Between the soft aluminium handle of a pair of pruners and its steel pivot bolt, something must take the wear of a 35 degree swing under side loads up to 1300 N. From the handle's rear face, the handle has an 11 mm bore 7 mm deep; a 2.6 mm blade, also bored 11 mm, lies next and needs centring; and a counter blade follows at 9.6 mm, which must stay free to be drawn against the blade although the castings scatter by up to 0.67 mm. The bolt's journal is 7.94 mm, and its 15 mm head, with a 0.3 mm fillet under it, turns against this piece 1 mm behind the rear face. It works greased but open to grit; 100,000 are needed a year.

Wear from grit is the enemy, so I choose bearing steel 100Cr6, turned from bar, hardened and ground. The bore is 8 mm, which leaves the journal 0.06 mm as ground. The load spreads over about 9.5 mm of length: 1300 / (7.94 × 9.5) = 17 MPa. A 15 mm flange, 1 mm thick, gives the bolt's head a hard face and stops the bush when it is pressed in from behind. The first 6.2 mm measure 11.04 mm, for a press fit in the handle. From there a nose of 10.96 mm slips into the blade and centres it. Both the press length and the nose end 0.8 mm short of the next piece, more than the 0.67 mm of scatter, so the bush never props the jaws apart. A 0.3 mm chamfer leads the nose in, and another in the flange's bore clears the fillet under the bolt's head.

The model, in FreeCAD:

```python
"""Bush."""

import FreeCAD as App
import Part
from FreeCAD import Vector

BLADE_HALF = 9
JAW_T = 2.6
BLADE_SEAT = -2
BLADE_FACE = BLADE_SEAT + JAW_T
PIVOT_D, FIT, BUSH_D, BUSH_TIGHT, BUSH_LEAD, THRUST_D, THRUST_T = 8, 0.04, 11, 0.04, 0.3, 15, 1
TAKE_UP = 0.8  # the steps of bush and bolt end short of the next piece, so that the nut can draw the jaws together
BUSH_L, BUSH_SEAT_L = BLADE_HALF + BLADE_FACE - TAKE_UP, BLADE_HALF + BLADE_SEAT - TAKE_UP  # from under the flange

# pressed into the handle up to its flange; its nose centres the blade
nose = Part.makeCylinder((BUSH_D - FIT) / 2, BUSH_L)
nose = nose.makeChamfer(BUSH_LEAD, [e for e in nose.Edges if e.BoundBox.ZMin > BUSH_L - 0.01])
seat = Part.makeCylinder((BUSH_D + BUSH_TIGHT) / 2, BUSH_SEAT_L)
flange = Part.makeCylinder(THRUST_D / 2, THRUST_T, Vector(0, 0, -THRUST_T))
bush = nose.fuse([seat, flange]).removeSplitter()

bore = Part.makeCylinder(PIVOT_D / 2, THRUST_T + BUSH_L + 1, Vector(0, 0, -THRUST_T))
csk_r = PIVOT_D / 2 + BUSH_LEAD
countersink = Part.makeCone(csk_r, 0, csk_r, Vector(0, 0, -THRUST_T))  # clears the fillet under the bolt's head
bush = bush.cut(bore).cut(countersink).removeSplitter()

result = bush
Part.show(result)
```
